- Closes the left end of a bass horn and backs the frame that the loudspeaker hangs from.
- Places are (y back from the cabinet's front, z from mid-height).
- Top and bottom panels: inner faces at z ±159.5, grooves 5 deep. The wall runs from y 12 to the rear panel at y 557.
- Frame plate lies on the outer face. M6 bolts: (54 and 530, ±72.5), (282, −72.5), (282, 32.5).
- Rigging pins enter 17.4 mm at (64, 149.5) and (508, 149.5): 19 mm thick, 22.5 over their balls.
- Clipped pin ends enter 3.8 mm: 24.5 across at (508, −142.5) and (167, −74.5); 20.5 at (290, −150.5) and (508.6, 94.6).
- The plate is open over y 82–262, z −32.5–122.5, and y 302–480, z −97.5–125.5.
- Cable socket, 22 mm, at (350, −45), made for a 15 mm panel; screws 18 either side.
- A 15 mm brace meets the horn side at z 0, y 24–462.
- Sound pressure, rain; 200 a year.

The pin noses set the thickness. They enter 17.4 mm, so their pockets are 18 deep, and a 15 mm wall would be pierced. In 22 mm plywood 4 mm remains and the horn stays closed. The pockets are 26 wide, which clears the balls at any turn, and run out at the top, where the panel's groove covers them.

That thickness is not needed everywhere. Behind the plate's two openings I rout the wall down to 15 mm. This gives the cable socket its panel and saves about 0.3 kg.

The brace stands in a groove 4 deep and 15.2 wide, which leaves 11 mm behind the openings. Recesses 5 deep, 31 and 27 mm across, clear the clipped pin ends. The six bolt holes are 7.5 mm, for T-nuts put in from the horn side, so the frame's pull presses them into the wood.

The wall is 329 mm high, to fill both grooves. Everything is routed from the two faces.

The part in OpenSCAD (millimetres):

```openscad
// Left end wall.
//
// x here is the brief's y, and y here is the brief's z plus 232.5 (Z_MID).
// The horn side lies on z = 0; the outer face is drawn on z = 22 and mirrored to z = -22 at the end.

$fn = 96;
EPS = 0.01;

HEIGHT = 355;
LUG_HEIGHT = 55;
Z_TOP = LUG_HEIGHT + HEIGHT;
Z_MID = LUG_HEIGHT + HEIGHT / 2;
SIDES = [-1, 1];
LID = 18;
PLY = 15;
GROOVE = 5;
BRACE_GROOVE = 4;
GROOVE_WIDTH = PLY + 0.2;
ROUTER_R = 6.5;
INSIDE = HEIGHT / 2 - LID;
WALL_HEIGHT = 2 * (INSIDE + GROOVE);
BOX_Y = 557;
END_WALL = 22;  // thick enough for the noses of the rigging pins, and routed down to PLY behind the frame's windows
WALL_FRONT = 12;
BRACE_Y = [20, 468];
SOCKET_D = 22;
SOCKET_SCREWS = 18;
SPLAY_SOCKET = [350, Z_MID - 45];  // [y, z] in the end wall
T_NUT_D = 7.5;
TAPPING_PILOT = 2.5;
PINS_Y = [64, 508];
PIN_Z = 382;
PIN_ROOM = [26, 18];
PIVOT = [PINS_Y[1], 90];
STOP = [290, 82];
CRANK_PIVOT = [167, 158];
CRANK_ARMS = [55, 180];
CRANK_LEAN = 20;
SPLAY_CLOSED = 280;
PIVOT_CIRCLIP_ROOM = 31;
EYE_CIRCLIP_ROOM = 27;
CIRCLIP_DEPTH = 5;
PLATE_WINDOWS = [[[82, 200], [262, 355]], [[302, 135], [480, 358]]];
THROUGH_BOLTS = [for (y = [54, 530], z = [160, 305]) [y, z], [282, 160], [282, 265]];

// The point that lies a distance ahead of another in a direction.
function go(point, angle, distance) = point + distance * [cos(angle), sin(angle)];

ROD_EYE = go(CRANK_PIVOT, 90 - CRANK_LEAN, CRANK_ARMS[1]);
CASE_EYE = go(ROD_EYE, 0, SPLAY_CLOSED);
PIVOTS = [PIVOT, CRANK_PIVOT];
FRAME_PINS = [STOP, CASE_EYE];

// Holes that go down from z = top.
module drilled(places, top, d, depth) {
    for (p = places)
        translate([p[0], p[1], top - depth])
            cylinder(d = d, h = depth + EPS);
}

module rounded_rectangle(size, r) {
    offset(r = r) offset(delta = -r) square(size);
}

module brace_groove(start, end) {
    length = end - start + 2 * ROUTER_R + 4;
    translate([(start + end - length) / 2, Z_MID - GROOVE_WIDTH / 2, -EPS])
        linear_extrude(BRACE_GROOVE + EPS)
            rounded_rectangle([length, GROOVE_WIDTH], ROUTER_R);
}

module plate_windows() {
    for (w = PLATE_WINDOWS)
        translate(w[0]) rounded_rectangle(w[1] - w[0], 12);
}

module pin_rooms() {
    for (y = PINS_Y)
        hull()
            for (z = [PIN_Z, Z_TOP])
                translate([y, z]) circle(d = PIN_ROOM[0]);
}

module wall() {
    difference() {
        translate([WALL_FRONT, Z_MID - WALL_HEIGHT / 2, 0])
            cube([BOX_Y - WALL_FRONT, WALL_HEIGHT, END_WALL]);
        brace_groove(BRACE_Y[0] + 4, BRACE_Y[1] - 6);
        drilled(THROUGH_BOLTS, END_WALL, T_NUT_D, END_WALL + EPS);
        translate([0, 0, PLY])
            linear_extrude(END_WALL - PLY + EPS) plate_windows();
        drilled([SPLAY_SOCKET], PLY, SOCKET_D, PLY + EPS);
        drilled([for (s = SIDES) SPLAY_SOCKET + [s * SOCKET_SCREWS, 0]], PLY, TAPPING_PILOT, PLY - 3);
        drilled(PIVOTS, END_WALL, PIVOT_CIRCLIP_ROOM, CIRCLIP_DEPTH);
        drilled(FRAME_PINS, END_WALL, EYE_CIRCLIP_ROOM, CIRCLIP_DEPTH);
        // room for the nose of each rigging pin and for its balls at any turn; the top panel closes it
        translate([0, 0, END_WALL - PIN_ROOM[1]])
            linear_extrude(PIN_ROOM[1] + EPS) pin_rooms();
    }
}

mirror([0, 0, 1]) wall();
```
